The clamp of a die casting machine slides on a welded cradle. At the cradle's rear end a hand could reach in between the ways, to the toggle links. This part closes that way in.

Heights are from the top of the cradle's sole plates, lengths from an upright plane 3 mm ahead of their rear end.

- The sole plates lie 360 mm apart, with nothing between them. The oil tank's lid is 72 mm below their top, and 122 mm when the cradle is raised.
- Two upright webs stand 380 mm apart.
- Between the webs, three cross ties stand on the soles, the rear two from 17 to 37 mm and from 677 to 697 mm ahead of the plane.
- On the webs lie two way bars, 320 mm apart, here from 187 to 207 mm high. They rise 5° to the rear and run on for 350 mm.
- The clamp's rear platen covers the space between the bars. Drawn right back, its front edge is 202 mm behind the plane, and the space ahead of it lies open.
- The platen is 130 mm thick and passes 20 mm above the bars. The clamp's lowest parts, guard sheets right behind the platen, pass 13 to 16 mm above them.
- Oil mist, water spray, spilt zinc.
- 120 machines a year, one in each.

An upright sheet alone would shut the cradle's end above the soles, but not the floor that the platen uncovers when it is drawn back. So the sheet is bent over at the top and runs 350 mm to the rear between the bars.

The guard sheets behind the platen set this length. Drawn right back, the platen reaches from 202 to 331 mm behind the plane and lies 21 mm above the tail. ISO 13857 counts a long slot of more than 20 mm as open to the whole arm, so a 275 mm tail, which ends under the platen, would let a hand through. This one ends 17 mm behind the platen's rear edge, under the guard sheets, which pass 14 mm above it. For a slot of 14 mm the standard asks for 120 mm to the danger, and from the tail's end to the platen's front edge it is 146 mm.

This tail rises 5° like the ways. Its top lies 1 mm below the bars' tops, so the clamp passes 14 mm above it over the whole travel.

The upright leaf is 380 mm wide up to 185 mm, just below the bars, and 320 mm wide above that, to fit between them. Its edges meet webs and bars, where they can be welded.

I use 2 mm DC01 sheet, which bends and welds well. The tail is held along both sides, so it needs no ribs. Laser and press brake make it with a single bend, which suits 120 a year.

Under the leaf, between the soles, 72 mm stay open down to the tank's lid, and 122 mm with the cradle raised. An arm gets through there to the links. A longer leaf can't close this, for it rises with the cradle and would still leave 50 mm. So I ask the cradle's designer for a floor: a 2 mm sheet of 378 x 638 mm, welded onto the soles between the rear two ties, with a few 8 mm holes to drain it. Until the cradle has it, this way in is open, and it must be closed before the screen is made. The 16 mm between the leaf and the rear tie can stay, as the clamp passes more than 200 mm above them.

CAD program (FreeCAD, mm):

```python
"""Cradle screen."""

import math
import FreeCAD as App
import Part
from FreeCAD import Vector


def sin(a):
    return math.sin(math.radians(a))


def cos(a):
    return math.cos(math.radians(a))


def tan(a):
    return math.tan(math.radians(a))


GUARD_T = 2
TILT = 5
AXIS_Z = 947
PLATEN_H = 510
SHOE_T = 10
STRIP_T = 10
CRADLE_T = 20
CRADLE_X0 = -1790
CRADLE_Z = 600
WEB_Y = 200
FLANGE_W = 80
WAY = -PLATEN_H / 2 - SHOE_T  # the sliding face
UNDER_WAY = WAY - STRIP_T - CRADLE_T
SCREEN_X = CRADLE_X0 + 3
SCREEN_TAIL = 350  # the cradle screen runs back between the ways, to 17 behind the rear platen when that is drawn right back with the thickest die, under its guard sheets

step, top = [round(AXIS_Z - SCREEN_X * tan(TILT) + y / cos(TILT)) - CRADLE_Z - CRADLE_T for y in (UNDER_WAY - 2, WAY - STRIP_T - 1)]
x, webs, flanges = GUARD_T / 2, WEB_Y - CRADLE_T / 2, WEB_Y - FLANGE_W / 2

# The bend: both faces of the sheet turn about one centre
bend = 90 - TILT
inner = GUARD_T
outer = inner + GUARD_T
centre = Vector(x - outer, -flanges, top - outer * tan(bend / 2))


def on_bend(radius, angle):
    return centre + Vector(radius * cos(angle), 0, radius * sin(angle))


tail_top = Vector(x - SCREEN_TAIL * cos(TILT), -flanges, top + SCREEN_TAIL * sin(TILT))
tail_under = tail_top - Vector(GUARD_T * sin(TILT), 0, GUARD_T * cos(TILT))
foot_front = Vector(x, -flanges, 0)
foot_back = Vector(-x, -flanges, 0)

section = Part.Wire([
    Part.makeLine(foot_front, on_bend(outer, 0)),
    Part.Arc(on_bend(outer, 0), on_bend(outer, bend / 2), on_bend(outer, bend)).toShape(),
    Part.makeLine(on_bend(outer, bend), tail_top),
    Part.makeLine(tail_top, tail_under),
    Part.makeLine(tail_under, on_bend(inner, bend)),
    Part.Arc(on_bend(inner, bend), on_bend(inner, bend / 2), on_bend(inner, 0)).toShape(),
    Part.makeLine(on_bend(inner, 0), foot_back),
    Part.makeLine(foot_back, foot_front),
])
sheet = Part.Face(section).extrude(Vector(0, 2 * flanges, 0))
wide = Part.makeBox(GUARD_T, 2 * webs, step, Vector(-x, -webs, 0))

result = sheet.fuse(wide).removeSplitter()
Part.show(result)
```
